A 5 mm cable serves a camera head that rises 500 mm on a mast. It hangs in a U inside the mast's column. What we lack is the fixed support for the U's other end.

All heights are above the deck, a 10 mm steel plate with seals and electrics under it. The cable leaves the head at 813 mm with the mast down and 1,313 mm with it up. It must never touch the deck or pull tight. From your support it runs back down to a gland in the deck, so both runs need something to be tied to.

The support stands on the deck within an opening 76 mm wide in the column's foot. The column's front wall is 21 mm ahead of it, and the column is lowered over it. Allow for a tug of 10 N. One per robot, 200 a year.

The U's lowest point moves by half the stroke, 250 mm, so the cable's fixed end has to be well above that. I tie it at 355 mm. With about 1,090 mm of cable, the U then hangs down to some 40 mm above the deck when the mast is down. With the mast up, 958 mm of height leaves about 130 mm of slack.

A hoop bent from 6 mm mild steel rod gives two legs: one for the cable from the head, the other for the run down to the gland. They stand 48 mm apart, which passes the foot's opening with 11 mm on each side. The top is at 400 mm, so the ties sit on straight rod below the bends, which have a radius of 15 mm for the cable to pass over.

A tug of 10 N moves the top by about 8 mm, less than the 21 mm to the wall. The legs sink 9 mm into holes in the 10 mm deck and are welded all round from above, which also seals the holes.

The model, in CadQuery:

```python
"""Cable gallows."""

import cadquery as cq

GALLOWS_D = 6
GALLOWS_W = 48
GALLOWS_H = 400
GALLOWS_R = 15
GALLOWS_SUNK = 9
d = GALLOWS_D
width = GALLOWS_W
height = GALLOWS_H
radius = GALLOWS_R
sunk = GALLOWS_SUNK

path = (
    cq.Workplane("XZ")
    .moveTo(-width / 2, -sunk)
    .lineTo(-width / 2, height - radius)
    .tangentArcPoint((radius, radius))
    .lineTo(width / 2 - radius, height)
    .tangentArcPoint((radius, -radius))
    .lineTo(width / 2, -sunk)
    .wire()
)

result = cq.Workplane("XY", origin=(-width / 2, 0, -sunk)).circle(d / 2).sweep(path)
```
